This is the rear top cover of a folding quadcopter. Millimetres; x forward, y left, z up from the ground.
- Chassis seam at z 116.8, x −108 to 62, half width 36.5 growing to 42. Screws (2.2) rise at (−92.5, ±28.5) and (−54, ±32.8).
- It closes the rear arms' hinges at (−75, ±39). Each has a 20 diameter plate, 2 thick, back at z 118.8, with a flat 7.5 off-axis facing aft, 2° inboard. A 9 diameter post head, 2.5 high, stands above. Each hinge carries 0.93 N·m from rotor lift.
- Outside air must reach a 30 square fan at (−72, 0), top z 130.5.
- A 28 square satellite receiver at (38, 0) needs open sky.
- A 30 × 39 light board hangs at (−15, 0), top z 134, screws at y ±16, under a glued window.
- A canopy screws on at (20, ±21) and (57, ±21). Its two rear bosses, 5.2 diameter, come down to z 135.2 at (−15, ±16) and take the light board's screws through the cover.
- A tail lens fills the open rear end. Its rim reaches forward to x −104 and needs backing at the top.
- 150 a year, outdoors.

Hinge pockets, an air duct and a shelf in one thin cover would need a costly mould with slides. At 150 a year it is sintered PA12, 1.5 mm thick.

Round each hinge the flank swells into a shoulder reaching about y 50. Its pocket has a flat that keeps the plate from turning, with a 1 mm chamfer that guides the plate home as the cover closes. A roof of 1.2 mm covers the post head. The head's seat is cut to size after printing, since it locates the post.

The tail rises into a hood over the fan. A duct with 1 mm walls starts as a skirt round the fan's top and ends at seven slots in the hood's forward step.

Ahead of x 15 the top of the skin is cut away, and a 1.5 mm shelf at z 124 carries the receiver. The window's seat lies at z 140, above the light board. Four bosses with 1.7 mm pilots take the chassis screws.

CAD program (FreeCAD, mm):

```python
"""Upper shell."""

import math
import FreeCAD as App
import Part
from FreeCAD import Vector

LEFT, RIGHT = 1, -1
SIDES = (LEFT, RIGHT)

REAR_HINGE = (-75, 39)  # x, y of the left hinge
REAR_ROTOR = (-151, 156)  # x, y of the left rotor
REAR_LEVEL = 111  # height of the arm's middle
REAR_HAND = RIGHT  # the side whose arm folds anticlockwise
FOLD = 114  # each arm's swing
ARM_OFFSET = 5  # the arm's middle lies beside its hinge
ARM_H = 11
WALL = 1.5
GAP = 0.2  # between printed pieces
SPLIT = 116.8  # the seam between chassis and upper shell
TAIL = -108
HOOD_END = -42
SHELL_END = 62
NOSE = 148
HOOD_ROWS = [(TAIL, 36.1, (35.9, 126), (28.5, 159), 160), (-75, 35, (33.6, 137), (29.5, 156), 157), (HOOD_END, 33, (31.2, 142), (30, 149), 150)]
BACK_ROWS = [(TAIL, 36.5, (36.5, 121), (36.4, 125), 126), (-75, 38.4, (37, 127), (35, 137), 137.8), (-42, 39.7, (37, 128), (32.8, 142.3), 142.6),
             (-8, 40.3, (37, 128), (30.5, 143), 143.8), (26, 40.8, (37.5, 127), (29, 143), 145.3),
             (62, 42, (39.5, 124), (28, 140), 143.3), (92, 39.3, (37.5, 123), (26, 135), 137.5), (118, 33, (31.8, 121.5), (23.5, 127), 129.5),
             (136, 26, (25.2, 119.5), (19.5, 121.5), 123), (NOSE, 19, (18.5, 117.8), (14.5, 118.2), 118.6)]
SHOULDER = [(-95, 36), (-85, 49.5), (-66, 50.5), (-47, 39), (-52, 29.5), (-66, 26.5), (-96, 26.5)]  # the rear fork's upper cheek
SHOULDER_TOP = 122.5
SHOULDER_BLEND, BLEND_RUN = [(43, -0.3), (39.3, 1.2), (36.5, 5)], [(-90, 1.2), (-71, 0), (-53.5, 1.5)]  # its arc, as y and height over the shoulder; x, and how far it is sunk there
DIMPLE_D, DIMPLE_DEPTH, DIMPLE_PITCH = 1.3, 0.5, (5, 2.2)
PANEL, PANEL_DEPTH = [(28, 122), (32, 118.3), (53, 118.3), (53, 134), (31, 134)], 0.5  # the sunk panel on each front flank: x, z
DUCT_WALL, DUCT_HALF, INTAKE_Z, INTAKE_SLOTS, INTAKE_W, INTAKE_PITCH = 1, 23, (143.8, 148), 7, 5.2, 6.4  # the fan's intake in the hood's forward step
WINDOW = [(-31, 5.2), (2.5, 2.3)]  # x, half width
WINDOW_SEAT = 140
LENS_DEPTH = 4
END_PLAY = 0.3
FORK_H = ARM_H + 2 * END_PLAY
PLATE_D, PLATE_T, PLATE_FLAT = 20, 2, 7.5
POCKET_LEAD = 1  # the chamfer on the flat of each plate's pocket; it turns the plate home from 9 degrees off, and leaves a land of 1
PLATE_BACK = FORK_H / 2 + PLATE_T  # from the arm's middle
POST_HEAD, POST_HEAD_H = 9, 2.5  # the post's head over the upper plate
BALL_ANGLE = 62  # of the upper plate
BOARD_LEVEL = 104
COMPUTER_X = -72
SINK_LEVEL = BOARD_LEVEL + 6.5
SINK_H = 10
FAN = 30
FAN_H = 10
FAN_TOP = SINK_LEVEL + SINK_H + FAN_H
RECEIVER_X = 38
SHELF_X = (15, SHELL_END)
SHELF_LEVEL = 124
STATUS_X = -15
STATUS_TOP = 134
PILOT = 1.7
CLEAR = 2.4
BOSS_D = 5.2
TAIL_SCREWS = [(x, s * y) for x, y in ((-92.5, 28.5), (-54, 32.8)) for s in SIDES]
SHELF_SCREWS = [(x, s * 21) for x in (20, 57) for s in SIDES]
HORN_SCREWS = [(STATUS_X, s * 16) for s in SIDES]


def block(x, y, z):
    """A box between the limits given."""
    return Part.makeBox(x[1] - x[0], y[1] - y[0], z[1] - z[0], Vector(x[0], y[0], z[0]))


def rods(d, z, places=((0, 0),)):
    """Upright cylinders between two heights: bosses, or holes."""
    return [Part.makeCylinder(d / 2, z[1] - z[0], Vector(x, y, z[0])) for x, y in places]


def prism(points, span, across=False):
    """A polygon of (x, y) drawn out along z, or one of (x, z) drawn out across the hull."""
    low, length = min(span), abs(span[1] - span[0])
    corners = [Vector(a, low, b) if across else Vector(a, b, low) for a, b in points]
    face = Part.Face(Part.makePolygon(corners + corners[:1]))
    return face.extrude(Vector(0, length, 0) if across else Vector(0, 0, length))


def rounded(points, radius, z, inset=0):
    """A level polygon with round corners, drawn in by the inset."""
    corners = [Vector(x, y, z) for x, y in points]
    arcs = []
    for before, corner, after in zip(corners[-1:] + corners[:-1], corners, corners[1:] + corners[:1]):
        u, v = (before - corner).normalize(), (after - corner).normalize()
        half = u.getAngle(v) / 2
        way = (u + v).normalize()
        centre = corner + way * (radius / math.sin(half))
        reach = radius / math.tan(half)
        spots = (corner + u * reach, centre - way * radius, corner + v * reach)
        arcs.append([centre + (p - centre) * ((radius - inset) / radius) for p in spots])
    edges = []
    for arc, following in zip(arcs, arcs[1:] + arcs[:1]):
        edges += [Part.Arc(*arc).toShape(), Part.makeLine(arc[2], following[0])]
    return Part.Wire(edges)


def on_side(points, side):
    return [(x, side * y) for x, y in points]


def both_sides(half):
    return [*half, *on_side(half[::-1], RIGHT)]


def centred(size):
    return -size / 2, size / 2


def section(x, points, blends, grow, past):
    """A hull section that begins and ends on the seam. Its sides are offset by grow, its seam side by past, and its corners blended."""
    spots = [Vector(y, z, 0) for y, z in points]
    lines = []
    for k, (a, b) in enumerate(zip(spots, spots[1:] + spots[:1])):
        way = (b - a).normalize()
        lines.append((a + Vector(way.y, -way.x, 0) * (past if k == len(spots) - 1 else grow), way))
    spots = [p + u * ((q - p).cross(v).z / u.cross(v).z) for (p, u), (q, v) in zip(lines[-1:] + lines[:-1], lines)]
    spots = [Vector(x, p.x, p.y) for p in spots]
    edges, here = [], spots[0]
    for before, corner, after, (back_part, on_part) in zip(spots, spots[1:], spots[2:], blends):
        start, end = corner + (before - corner) * back_part, corner + (after - corner) * on_part
        edges.append(Part.makeLine(here, start))
        if back_part:
            curve = Part.BezierCurve()
            curve.setPoles([start, corner, end])
            edges.append(curve.toShape())
        here = end
    return Part.Wire([*edges, Part.makeLine(here, spots[-1]), Part.makeLine(spots[-1], spots[0])])


def upper_loft(rows, crease, shoulder, grow, past):
    blends = [crease, shoulder, (0.6, 0.6), shoulder[::-1], crease[::-1]]
    sections = [section(x, [(w, SPLIT), a, b, (0, top), (-b[0], b[1]), (-a[0], a[1]), (-w, SPLIT)], blends, grow, past) for x, w, a, b, top in rows]
    return Part.makeLoft(sections, True, False, False, 8)


def hood(grow=0.0, past=0.0):
    return upper_loft(HOOD_ROWS, (0, 0), (0.28, 0.3), grow, past)


def back(grow=0.0, past=0.0):
    return upper_loft(BACK_ROWS, (0.3, 0.2), (0.25, 0.2), grow, past)


def clipped(solid, x, y=(-60, 60), z=(0, 200)):
    return solid.common(block(x, y, z))


def arm_length():
    return math.sqrt((REAR_ROTOR[0] - REAR_HINGE[0]) ** 2 + (REAR_ROTOR[1] - REAR_HINGE[1]) ** 2 - ARM_OFFSET**2)


def fold_sense(side):
    return side * REAR_HAND


def heading(side):
    straight = math.degrees(math.atan2(side * (REAR_ROTOR[1] - REAR_HINGE[1]), REAR_ROTOR[0] - REAR_HINGE[0]))
    return straight + fold_sense(side) * math.degrees(math.atan2(ARM_OFFSET, arm_length()))


def plate_at(side):
    """On the plate's back, with z pointing to the arm."""
    angle = heading(side) + fold_sense(side) * (BALL_ANGLE + FOLD / 2)
    turn = App.Rotation(Vector(0, 0, 1), angle) * App.Rotation(Vector(1, 0, 0), 180)
    return App.Placement(Vector(REAR_HINGE[0], side * REAR_HINGE[1], REAR_LEVEL + PLATE_BACK), turn)


def hinge_seat(side):
    """What a fork's cheek gives up for its detent plate, and for the post's head."""
    flat, mouth = -PLATE_FLAT - GAP, PLATE_T + 0.1
    seat = rods(PLATE_D + 2 * GAP, (0, mouth))[0]
    seat = seat.cut(prism([(flat, 0), (flat, PLATE_T - POCKET_LEAD), (flat - POCKET_LEAD - 0.1, mouth), (-PLATE_D, mouth), (-PLATE_D, 0)], centred(2 * PLATE_D), True))
    seat = seat.fuse([
        Part.makeCone(POST_HEAD / 2, POST_HEAD / 2 + 0.5, 0.5, Vector(0, 0, -0.5)),
        Part.makeCylinder(POST_HEAD / 2, POST_HEAD_H - 0.5, Vector(0, 0, -POST_HEAD_H)),
    ]).removeSplitter()
    return seat.transformed(plate_at(side).toMatrix())


def shoulder(side):
    """A fork's upper cheek, with a sloping rim."""
    plan, level, rim = on_side(SHOULDER, side), SHOULDER_TOP - 2.5, 2.5
    lower = rounded(plan, 3, level)
    upper = rounded(plan, 3, SHOULDER_TOP, rim * math.tan(math.radians(35)))
    return [Part.Face(lower).extrude(Vector(0, 0, SPLIT - level)), Part.makeLoft([lower, upper], True, True)]


def side_panel(layer, side):
    return layer.common(prism(PANEL, (side * 33, side * 50), True))


def air_duct(grow):
    """From a skirt round the fan's inlet up to the hood, and forward to the hood's step."""
    half, skirt = FAN / 2 + 2 * GAP + grow, FAN_TOP - 3 + grow
    rear, front = COMPUTER_X - half, COMPUTER_X + half
    duct = prism([(rear, skirt), (front, skirt), (front, FAN_TOP + 3 - grow / 2), (HOOD_END - WALL, INTAKE_Z[0] - 0.4 - 1.5 * grow), (HOOD_END - WALL, 165), (rear, 165)], centred(60), True)
    duct = duct.common(prism(both_sides([(rear, half), (front - grow, half), (HOOD_END - 4, DUCT_HALF + 1.2 * grow), (HOOD_END, DUCT_HALF + 1.2 * grow)]), (skirt, 165)))
    return duct.common(hood(grow - WALL, 1))


def dimples():
    """The dimples of the right flank, each square to the skin."""
    skin, holes = back().cut(side_panel(back().cut(back(-PANEL_DEPTH, 1)), RIGHT)), []
    for row in range(9):
        z = 122 + row * DIMPLE_PITCH[1]
        for column in range(15):
            x = -24 + (column + row % 2 / 2) * DIMPLE_PITCH[0]
            if 138 - (x + 24) < z < 139 - 0.25 * (x + 13):
                inside = Part.makeLine(Vector(x, -60, z), Vector(x, 0, z)).common(skin)
                hit = min(inside.Vertexes, key=lambda vertex: vertex.Y)
                face = min(skin.Faces, key=lambda f: f.distToShape(hit)[0])
                point = hit.Point
                normal = face.normalAt(*face.Surface.parameter(point))
                holes.append(Part.makeCylinder(DIMPLE_D / 2, 2 * DIMPLE_DEPTH, point - normal * DIMPLE_DEPTH, normal))
    return holes


def window_plan(grow):
    (x0, w0), (x1, w1) = WINDOW
    return both_sides([(x0 - grow, w0 + grow), (x1 + grow, w1 + grow)])


def shoulder_blend(side):
    """The hollow blend from a shoulder's top into the flank; it runs out at both ends."""
    sections = []
    for x, sunk in BLEND_RUN:
        foot, middle, head = [Vector(x, side * (y - sunk), SHOULDER_TOP + z - sunk) for y, z in SHOULDER_BLEND]
        corner = Vector(x, head.y, foot.z)
        sections.append(Part.Wire([Part.Arc(foot, middle, head).toShape(), Part.makeLine(head, corner), Part.makeLine(corner, foot)]))
    return Part.makeLoft(sections, True, False, False, 8)


part = hood().fuse(clipped(back(), (TAIL - 1, SHELL_END)))
part = part.fuse([shoulder_blend(s) for s in SIDES])
part = part.cut(clipped(hood(-WALL, 1), (TAIL - 1, HOOD_END - WALL)))
part = part.cut(back(-WALL, 1))
part = part.fuse([side_panel(back(-1, 1).cut(back(-WALL - PANEL_DEPTH, 2)), s) for s in SIDES])
part = part.cut([side_panel(back(1, 1).cut(back(-PANEL_DEPTH, 2)), s) for s in SIDES])

# The fan's duct and its intake
part = part.fuse(air_duct(DUCT_WALL))
part = part.cut(air_duct(0))
slots = []
for k in range(INTAKE_SLOTS):
    y = (k - (INTAKE_SLOTS - 1) / 2) * INTAKE_PITCH
    slots.append(block((HOOD_END - WALL - 1, HOOD_END + 1), (y - INTAKE_W / 2, y + INTAKE_W / 2), INTAKE_Z))
part = part.cut(slots)

# The opening under the canopy, and the shelf for the satellite receiver
part = part.cut(prism(both_sides([(SHELF_X[0], 27), (45, 32), (SHELL_END + 1, 34)]), (SHELF_LEVEL, 150)))
part = part.fuse(clipped(back(-WALL / 2, 1), SHELF_X, z=(SHELF_LEVEL, SHELF_LEVEL + WALL)))
part = part.cut(rods(CLEAR, (SHELF_LEVEL - 1, SHELF_LEVEL + 3), SHELF_SCREWS))
part = part.cut([Part.makeBox(24, 12, 6, Vector(RECEIVER_X - 12, s * 23 - 6, SHELF_LEVEL - 3)) for s in SIDES])

for side in SIDES:
    for piece in shoulder(side):
        part = part.fuse(piece)
part = part.cut([hinge_seat(s) for s in SIDES])
part = part.fuse(rods(BOSS_D, (SPLIT, SPLIT + 7.5), TAIL_SCREWS))
part = part.cut(rods(PILOT, (SPLIT, SPLIT + 6.3), TAIL_SCREWS))
part = part.fuse(block((TAIL + LENS_DEPTH + GAP, TAIL + 2 * LENS_DEPTH), centred(24), (HOOD_ROWS[0][-1] - 5, HOOD_ROWS[0][-1] - 1.5)))  # backs the tail lens's top rim

# The status window's seat, and the cups that take the canopy's rear bosses
part = part.fuse(prism(window_plan(2.6), (WINDOW_SEAT, 142.9)))
part = part.cut(Part.Face(rounded(window_plan(0.1), 1.6, WINDOW_SEAT - 1)).extrude(Vector(0, 0, 151 - WINDOW_SEAT)))
part = part.fuse(rods(BOSS_D + 2.8, (STATUS_TOP, 142.5), HORN_SCREWS)).removeSplitter()
part = part.cut(rods(BOSS_D + 0.4, (STATUS_TOP + 1.2, 150), HORN_SCREWS))
part = part.cut(rods(CLEAR, (STATUS_TOP - 1, 141), HORN_SCREWS))
right = dimples()
part = part.cut(right + [hole.mirror(Vector(0, 0, 0), Vector(0, 1, 0)) for hole in right])

result = part
Part.show(result)
```
